- Top shell of a toy's two-handed remote. It guides nine keys and keeps them in.
- Datum: centre of the remote; z from its back face.
- Back shell: meets at z 18.5. Six ribs on it rise 1.3 past the seam, 0.2 inside this shell's wall, and locate the two. 2.2 × 6.5 screws come up at (±43, 6.5) and (±43.2, −9).
- The keys stand on switches at z 23.3 and are 4.7 high, with a foot flange 1.1 thick and 0.8 wide, but only 0.4 wide along the straight side of a half-round key. They travel 0.2.
- Half-round pairs: 17.6 across, centred at (±30.8, 0); the left pair splits fore and aft, the right pair sideways. Curved keys, 6.2 wide: (±34.8, −19) and (±20.7, −16.5). Round key, 11.2: (0, 5).
- Lamp: 3 mm, at (0, 18), top at z 26.
- An aerial wire ends at (0, 38.5), z 18.5.
- Room: 120 × 80 × 35. Thumbs press with up to 20 N.
- 200,000 a year.

The keys set the height. Their flanges end at z 24.4, so the inside of the face lies at 24.7. That leaves 0.3 mm of play but no way out for a key. With a 1.6 mm wall the face is at z 26.3, and the keys stand 1.7 mm proud.

It is an ABS shell, drawn upward. Each hole is 0.2 mm larger than its key all round. A bevel behind it leads the key in, since the keys are dropped into the upturned shell.

The outline has two lobes for the hands and waists between them. A hollow stub on the nose takes the aerial's tip. Raised rings surround the two pads, so thumbs find them by feel. A dished boss shows the lamp through a 3.3 mm hole.

Four bosses hang from the face to the seam for the screws.

The part in CadQuery (millimetres):

```python
"""Remote front."""

import math
import cadquery as cq

PY = (0, 1, 0)
NZ = (0, 0, -1)
SIDES = (1, -1)  # the remote's right and left, seen from its face
WALL = 1.6
DRAFT = 0.6
PILOT = 1.8
BOSS = 4.5
BOARD_T = 1.2
REMOTE_SEAM = 18.5
REMOTE_TOP = 26.3
REMOTE_BOARD_Z = 19.6
SWITCH_H = 2.5
OUTLINE = [(0, -19.7), (19.6, -24.6), (50.8, -13), (17.5, 26)]
NOSE, NOSE_TIP, NOSE_BEVEL, STUB_D, STUB_END = (13.4, 24.4), (6.8, 35.6), 1.2, 8, 40.5
PAD_X, PAD_KEY_D, PAD_KEY_GAP, PAD_SWITCH = 30.8, 17.6, 1.6, 4.6
ARC_KEY_R, ARC_KEY_W, ARC_KEY_SPAN, ARC_KEY_ANGLES = 19.4, 6.2, 19, (12, -31.5)
POWER_Y = 5
POWER_D = 11.2
LAMP_Y = 18
KEY_PLAY = 0.2
KEY_Z = REMOTE_BOARD_Z + BOARD_T + SWITCH_H  # the keys stand on their switches, with 0.3 between flange and shell
REMOTE_SCREWS = [(43, 6.5), (43.2, -9)]


def slope(degrees):
    return math.tan(math.radians(degrees))


def polar(r, degrees):
    return r * math.cos(math.radians(degrees)), r * math.sin(math.radians(degrees))


def mirrored(points):
    """The points of a half outline, followed by their mirror images."""
    return [*points, *((-x, y) for x, y in reversed(points) if x)]


def cone(at, along, d, length, draft=DRAFT):
    """A round boss or core pin: d at its root, thinner by the draft toward its tip."""
    return cq.Solid.makeCone(d / 2, d / 2 - length * slope(draft), length, cq.Vector(*at), cq.Vector(*along))


def inset_polygon(points, inset):
    """An anticlockwise polygon with each side moved inward."""
    out = []
    for a, b, c in zip(points[-1:] + points, points, points[1:] + points[:1]):
        u, v = ((cq.Vector(*q) - cq.Vector(*p)).normalized() for p, q in ((a, b), (b, c)))
        out.append(cq.Vector(*b) + cq.Vector(-u.y - v.y, u.x + v.x) * (inset / (1 + u.dot(v))))
    return out


def polygon(points):
    return lambda inset: cq.Wire.makePolygon(inset_polygon(points, inset), close=True)


def rounded_box(half_x, half_y, r, at=(0, 0)):
    return lambda inset: cq.Workplane().center(*at).rect(2 * (half_x - r), 2 * (half_y - r)).offset2D(r - inset).val()


def drawn(outline, start, end, inset=0.0, draft=DRAFT):
    """The outline drawn along Z from start to end, narrowing by the draft."""
    lean = abs(end - start) * slope(draft)
    wires = [outline(inset).translate(cq.Vector(0, 0, start)), outline(inset + lean).translate(cq.Vector(0, 0, end))]
    return cq.Solid.makeLoft(wires, True)


def turned(points, at):
    """A solid turned about the vertical through `at` from (radius, height) corners."""
    return cq.Workplane("XZ").polyline(points).close().revolve(360, (0, 0, 0), (0, 1, 0)).translate(at)


def screw_boss(x, y, z, length, hole):
    """The boss and the pilot hole for a screw that enters upward at (x, y, z)."""
    return cone((x, y, z + length), NZ, BOSS + 2 * length * slope(DRAFT), length), pilot((x, y, z), hole)


def pilot(at, depth):
    return turned([(0, -0.01), (1.15, -0.01), (PILOT / 2, 0.35), (PILOT / 2 - depth * slope(DRAFT), depth), (0, depth)], at)


def remote_outline(inset):
    """Two lobes and two waists, of tangent arcs."""
    corners = [cq.Vector(*p) for p in mirrored(OUTLINE[1:])]
    arcs = [cq.Edge.makeThreePointArc(corners[-1], cq.Vector(*OUTLINE[0]), corners[0])]
    for a, b in zip(corners, corners[1:]):
        arcs.append(cq.Edge.makeTangentArc(a, arcs[-1].tangentAt(1), b))
    return cq.Wire.assembleEdges(
        [
            cq.Edge.makeThreePointArc(*(e.positionAt(u) + e.tangentAt(u).cross(cq.Vector(*NZ)) * inset for u in (0, 0.5, 1)))
            for e in arcs
        ]
    )


def remote_body(inset):
    """The front, with the nose."""
    body = (
        cq.Workplane(obj=drawn(remote_outline, REMOTE_SEAM - 1, REMOTE_TOP - inset, inset, 1.5))
        .faces(">Z")
        .edges()
        .fillet(2.7 - inset)
    )
    top = REMOTE_TOP + 0.8 - (inset + 1.1 if inset else 0)
    snout = cq.Workplane(obj=drawn(polygon(mirrored([(10.9, 18), NOSE, NOSE_TIP])), REMOTE_SEAM - 1, top, inset - 0.3, 2))
    if not inset:
        snout = snout.faces(">Z").edges(">>Y[-2]").chamfer(NOSE_BEVEL)
    return body.union(snout)


def remote_shell():
    return (
        remote_body(0)
        .union(cone((0, NOSE_TIP[1] - 0.5, REMOTE_SEAM), PY, STUB_D + 0.2, STUB_END - NOSE_TIP[1] + 0.5, 7))
        .edges(">Y")
        .fillet(0.7)
        .cut(remote_body(WALL))
        .cut(cone((0, NOSE_TIP[1] - 3, REMOTE_SEAM), PY, STUB_D - 3, STUB_END - NOSE_TIP[1] + 1.5, 5))  # takes the aerial's tip
        .intersect(cq.Workplane(origin=(0, 0, REMOTE_SEAM)).box(120, 100, 30, centered=(True, True, False)))
    )


def pad_key_outline(inset):
    """Half a disc with rounded corners, about the place of its switch."""
    r, corner = PAD_KEY_D / 2, 1.6
    rise = math.degrees(math.asin((PAD_KEY_GAP / 2 + corner) / (r - corner)))
    centre = cq.Vector(*polar(r - corner, rise))
    right = [centre + cq.Vector(*polar(corner - inset, a)) for a in (-90, rise / 2 - 45, rise)]
    p = [(x, y - PAD_SWITCH) for x, y in mirrored([*((v.x, v.y) for v in right), (0, r - inset)])]
    return (
        cq.Workplane()
        .moveTo(*p[0])
        .threePointArc(p[1], p[2])
        .threePointArc(p[3], p[4])
        .threePointArc(p[5], p[6])
        .close()
        .val()
    )


def arc_key_outline(inset):
    """A slot bent round the pad, about the place of its switch."""
    outer, inner = ARC_KEY_R + ARC_KEY_W / 2 - inset, ARC_KEY_R - ARC_KEY_W / 2 + inset

    def at(r, turn):
        x, y = polar(r, turn - 90)
        return x, y + ARC_KEY_R

    half = ARC_KEY_SPAN / 2
    return (
        cq.Workplane()
        .moveTo(*at(outer, -half))
        .threePointArc(at(outer, 0), at(outer, half))
        .tangentArcPoint(at(inner, half), relative=False)
        .threePointArc(at(inner, 0), at(inner, -half))
        .tangentArcPoint(at(outer, -half), relative=False)
        .close()
        .val()
    )


def power_key_outline(inset):
    return cq.Wire.makeCircle(POWER_D / 2 - inset, cq.Vector(0, 0, 0), cq.Vector(0, 0, 1))


PAD_KEYS = [((s * PAD_X + polar(PAD_SWITCH, a)[0], polar(PAD_SWITCH, a)[1]), a - 90) for s, angles in ((-1, (90, 270)), (1, (180, 0))) for a in angles]
ARC_KEYS = [((s * (PAD_X + polar(ARC_KEY_R, a - 90)[0]), polar(ARC_KEY_R, a - 90)[1]), s * a) for s in (-1, 1) for a in ARC_KEY_ANGLES]
POWER_KEYS = [((0, POWER_Y), 0)]

front = remote_shell()

# The shield round the lamp, its two wings, the rings round the pads, and two sunk panels
shield = (
    cq.Workplane(origin=(0, 0, REMOTE_TOP - 0.5))
    .polyline(mirrored([(8.4, 6.2), (13.2, 9.8), (10.6, 18), (11.6, 20.5)]))
    .close()
    .extrude(1.3)
    .cut(cq.Workplane(origin=(0, POWER_Y, REMOTE_TOP - 0.5)).circle(8).extrude(1.3))
)
front = front.union(shield)
for s in SIDES:
    wing = [(s * x, y) for x, y in ((12.5, 9.3), (17.8, 12.8), (21, 24.3), (12, 23.3), (9.5, 18))]
    front = front.union(drawn(polygon(wing[::s]), REMOTE_TOP - 1, REMOTE_TOP + 0.4, draft=3))
    front = front.union(turned([(9.7, -0.2), (15.6, -0.2), (13.8, 1.1), (11.2, 1.1)], (s * PAD_X, 0, REMOTE_TOP)))
front = front.cut(drawn(rounded_box(12.2, 3.4, 1, (0, -5.7)), REMOTE_TOP, REMOTE_TOP - 0.5, draft=20))
front = front.cut(drawn(polygon(mirrored([(8.9, -16.1), (4.3, -11.4)])), REMOTE_TOP, REMOTE_TOP - 0.5, draft=20))

lamp = (0, LAMP_Y, REMOTE_TOP + 0.8)
front = front.union(turned([(0, -0.2), (4.3, -0.2), (4, 0.4), (0, 0.4)], lamp))
front = front.cut(turned([(0, -4), (1.65, -4), (1.65, -1.4), (2.5, -1.4), (3.3, 0.4), (0, 0.4)], lamp))

for outline, keys in ((pad_key_outline, PAD_KEYS), (arc_key_outline, ARC_KEYS), (power_key_outline, POWER_KEYS)):
    hole = cq.Workplane(obj=drawn(outline, KEY_Z, REMOTE_TOP + 2, -KEY_PLAY, 0)).union(
        drawn(outline, REMOTE_TOP - WALL - 0.1, REMOTE_TOP - WALL + 0.7, -KEY_PLAY - 0.3, 25)  # with a lead-in behind
    )
    for (x, y), turn in keys:
        front = front.cut(hole.rotate((0, 0, 0), (0, 0, 1), turn).translate((x, y, 0)))

for x, y in mirrored(REMOTE_SCREWS):
    boss, hole = screw_boss(x, y, REMOTE_SEAM, REMOTE_TOP - WALL - REMOTE_SEAM, 6.6)
    front = front.union(boss).cut(hole)

result = front
```
